This upright plate, two a year, is the spine of a goniometer's moving half (124 N) and holds two guide rails parallel, 15 mm wide, at x=±53 from z=−15 to 465, with M4 screws every 60 from z=15; all positions are in mm from the arms' pivot axis. In front it carries a motor block (M5 at ±30/339 and 357, 4 mm dowels at ±20/348), whose 57 mm square head and motor reach through the plane above z=367, and a tail block (M5 at ±21/78) with a sprung pad at 0/83.5. Behind are the pivot block (M5 at ±41/0 and 65, dowels at ±41/32) with its 24 mm shaft, spring anchors (M5 at ±57/0) and a circuit board (M3 at ±29/178 and 222, heads sunk in the front face, which the ball nut's block passes at 0.5 mm); gussets (M3 at ±31.5/380, 418 and 456) and a top bar (M5 at ±53) complete it.

Parallel rails matter most, so the bed, its shoulder and all locating holes are milled in one set-up from 6061-T6. The plate is 140 mm wide and 475 mm tall. A rib 1.5 mm high along the left edge is the shoulder for one rail. The right rail has 0.5 mm of room beside a second rib and is set parallel to the first.

The plate is 10 mm thick: the top bar's M5 threads enter its upper edge and keep 2.5 mm of metal on each side. It also gives M5 screws a thread two diameters long.

A notch 57.5 mm wide, open at the top, lets the motor and its block through, and leaves two legs of 41 mm that the top bar joins again. A lower notch, 66 mm wide, passes the pivot shaft. Inner corners have a 5 mm radius for an ordinary cutter. Small holes take the pad's spring and its cover's screws, leads, clips and, at 0/359, the key for the motor coupling's lower set screw.

CAD program (build123d, mm):

```python
"""Slide plate. Origin on the pivot, at the back face; Y runs up (the brief's z) and Z to the front. The left rib is the rails' reference shoulder."""

from build123d import *

PITCH = {3: 0.5, 4: 0.7, 5: 0.8, 8: 1.25}
CLEARANCE = {3: 3.4, 4: 4.5, 5: 5.5, 8: 9}
COUNTERBORE = {3: 6.5, 4: 8, 5: 9.5}
POINT = 0.3  # a 118 degree drill's point, in diameters
DOWEL = 4
PRESS = -0.02
RAIL_X = 53
RAIL_W = 15
RAIL_L = 480
RAIL_LOW = -15
RAIL_STEP = 60
RAIL_HOLES = [RAIL_STEP * (k + 0.5) for k in range(RAIL_L // RAIL_STEP)]
SLIDE_W, SLIDE_T, SLIDE_LOW, SLIDE_TOP, RIB = 140, 10, -10, 465, 1.5
MOTOR_NOTCH, PIVOT_NOTCH, NOTCH_R = (57.5, 363), (66, 55), 5  # width, and where each ends
WIRE_HOLES, WIRE_HOLE = [(-42.5, 356), (42.5, 356), (39, 96)], 4.5
SLIDE_CLIPS = [(-50, 95), (4, 300)]
TOP_SCREWS = [(-RAIL_X, SLIDE_T / 2), (RAIL_X, SLIDE_T / 2)]
BALANCE_X = 57
BALANCE_LOW = 0
TOP_STOP = 331
HOUSING_HEAD = 57
HOUSING_SCREWS = [(x, z) for x in (-30, 30) for z in (8, 26)]
HOUSING_DOWELS = [(-20, 17), (20, 17)]
COUPLING_Z = 24
COUPLING_L = 24
TAIL_TOP = 98
TAIL_SCREWS = [(-21, -20), (21, -20)]
DRAG_Z = -14.5
SPRING_HOLE = 8.5
DRAG_SCREWS = [(-9, 0), (9, 0)]
PIVOT_SCREWS, PIVOT_DOWELS = [(x, z) for x in (-41, 41) for z in (0, 65)], [(-41, 32), (41, 32)]
GUSSET_T = 6
GUSSET_X = (HOUSING_HEAD + GUSSET_T) / 2
GUSSET_SCREWS = (380, 418, 456)
BOARD_Z = 200
BOARD_SINK = 3.4
BOARD_HOLES = [(x, y) for x in (-29, 29) for y in (-22, 22)]
WAYS = {"+X": (1, 0, 0), "-X": (-1, 0, 0), "+Y": (0, 1, 0), "-Y": (0, -1, 0), "+Z": (0, 0, 1), "-Z": (0, 0, -1)}
HOLE_TABLE = []  # every hole drilled: mouth, way out, kind and sizes


def spots(way, level, points=((0, 0),)):
    """Places on the face that looks toward way, at level along that axis; points are the two other coordinates."""
    k = "XYZ".index(way[1])
    return [Plane(origin=(*p[:k], level, *p[k:]), z_dir=WAYS[way]).location for p in points]


def spun(outline):
    """A solid of revolution about Z from (radius, z) corners."""
    return Solid.revolve(Face(Wire.make_polygon([(r, 0, z) for r, z in outline])), 360, Axis.Z)


def hole(places, outline, **row):
    """Cuts the (radius, depth) outline at each place."""
    with Locations(*places):
        add(spun([(0, 0), *((r, -z) for r, z in outline)]), mode=Mode.SUBTRACT)
    HOLE_TABLE.extend(dict(row, at=tuple(p.position), out=tuple(Plane(p).z_dir)) for p in places)


def drilled(places, d, depth, blind=False):
    hole(places, [(d / 2, 0), (d / 2, depth), (0, depth + POINT * d * blind)], kind="drill", d=d, depth=depth, blind=blind)


def cleared(places, m, depth, sunk=0):
    """A screw's clearance hole, counterbored by sunk."""
    d, head = CLEARANCE[m], COUNTERBORE.get(m, 0) * bool(sunk)
    bore = [(head / 2, 0), (head / 2, sunk), (d / 2, sunk)] if sunk else [(d / 2, 0)]
    hole(places, [*bore, (d / 2, depth), (0, depth)], kind="drill", d=d, depth=depth, blind=False, head=head, sunk=sunk)


def tapped(places, m, depth, blind=True, pitch=None):
    """A thread at its major diameter; under a blind one the tap drill runs on for two pitches."""
    pitch = pitch or PITCH[m]
    core, deep = round(m - pitch + 0.001, 1), depth + 2 * pitch * blind
    floor = [(core / 2, depth), (core / 2, deep), (0, deep + POINT * core)] if blind else [(0, depth)]
    hole(places, [(m / 2, 0), (m / 2, depth), *floor], kind="tap", d=m, core=core, pitch=pitch, depth=depth, deep=deep, blind=blind)


def reamed(places, d, depth, blind=True):
    """An H7 hole with a 0.3 lead-in; under a blind one the pilot drill runs on for 1."""
    core, deep = round(d - 0.2, 1), depth + blind
    floor = [(core / 2, depth), (core / 2, deep), (0, deep + POINT * core)] if blind else [(0, depth)]
    hole(places, [(d / 2 + 0.3, 0), (d / 2, 0.3), (d / 2, depth), *floor], kind="ream", d=d, core=core, depth=depth, deep=deep, blind=blind, lead=0.3)


def block(x0, x1, y0, y1, z0, z1, mode=Mode.ADD):
    with Locations((min(x0, x1), min(y0, y1), min(z0, z1))):
        Box(abs(x1 - x0), abs(y1 - y0), abs(z1 - z0), align=Align.MIN, mode=mode)


def shifted(points, dx=0, dy=0):
    return [(x + dx, y + dy) for x, y in points]


def both(x, y=0):
    return [(-x, y), (x, y)]


RAIL_SCREWS = [(x, RAIL_LOW + z) for x in (-RAIL_X, RAIL_X) for z in RAIL_HOLES]
GUSSET_HOLES = [(x, z) for x in (-GUSSET_X, GUSSET_X) for z in GUSSET_SCREWS]
COUPLING_KEYS = [(0, COUPLING_Z + 4), (0, COUPLING_Z + COUPLING_L - 4)]

with BuildPart() as plate:
    with BuildSketch():
        with Locations((0, SLIDE_LOW)):
            Rectangle(SLIDE_W, SLIDE_TOP - SLIDE_LOW, align=(Align.CENTER, Align.MIN))
        with Locations((0, MOTOR_NOTCH[1])):
            RectangleRounded(MOTOR_NOTCH[0], SLIDE_TOP, NOTCH_R, align=(Align.CENTER, Align.MIN), mode=Mode.SUBTRACT)
        with Locations((0, PIVOT_NOTCH[1])):
            RectangleRounded(PIVOT_NOTCH[0], SLIDE_TOP, NOTCH_R, align=(Align.CENTER, Align.MAX), mode=Mode.SUBTRACT)
    extrude(amount=SLIDE_T + RIB)
    block(-RAIL_X - RAIL_W / 2, RAIL_X + RAIL_W / 2 + 0.5, SLIDE_LOW, SLIDE_TOP, SLIDE_T, SLIDE_T + RIB, Mode.SUBTRACT)
    tapped(spots("+Z", SLIDE_T, RAIL_SCREWS), 4, SLIDE_T, blind=False)
    tapped(spots("+Z", SLIDE_T, PIVOT_SCREWS + shifted(TAIL_SCREWS, 0, TAIL_TOP) + both(BALANCE_X, BALANCE_LOW)), 5, SLIDE_T, blind=False)
    reamed(spots("+Z", SLIDE_T, PIVOT_DOWELS + shifted(HOUSING_DOWELS, 0, TOP_STOP)), DOWEL + PRESS, SLIDE_T, blind=False)
    cleared(spots("+Z", SLIDE_T, shifted(HOUSING_SCREWS, 0, TOP_STOP)), 5, SLIDE_T)
    cleared(spots("+Z", SLIDE_T, GUSSET_HOLES), 3, SLIDE_T)
    drilled(spots("+Z", SLIDE_T, WIRE_HOLES + shifted(COUPLING_KEYS[:1], 0, TOP_STOP)), WIRE_HOLE, SLIDE_T)
    drilled(spots("+Z", SLIDE_T, [(0, TAIL_TOP + DRAG_Z)]), SPRING_HOLE, SLIDE_T)
    cleared(spots("+Z", SLIDE_T, shifted(BOARD_HOLES, 0, BOARD_Z)), 3, SLIDE_T, BOARD_SINK)
    tapped(spots("-Z", 0, shifted(DRAG_SCREWS, 0, TAIL_TOP + DRAG_Z)), 3, 7)
    tapped(spots("-Z", 0, SLIDE_CLIPS), 4, 6)
    tapped(spots("+Y", SLIDE_TOP, TOP_SCREWS), 5, 12)

result = plate.part
```
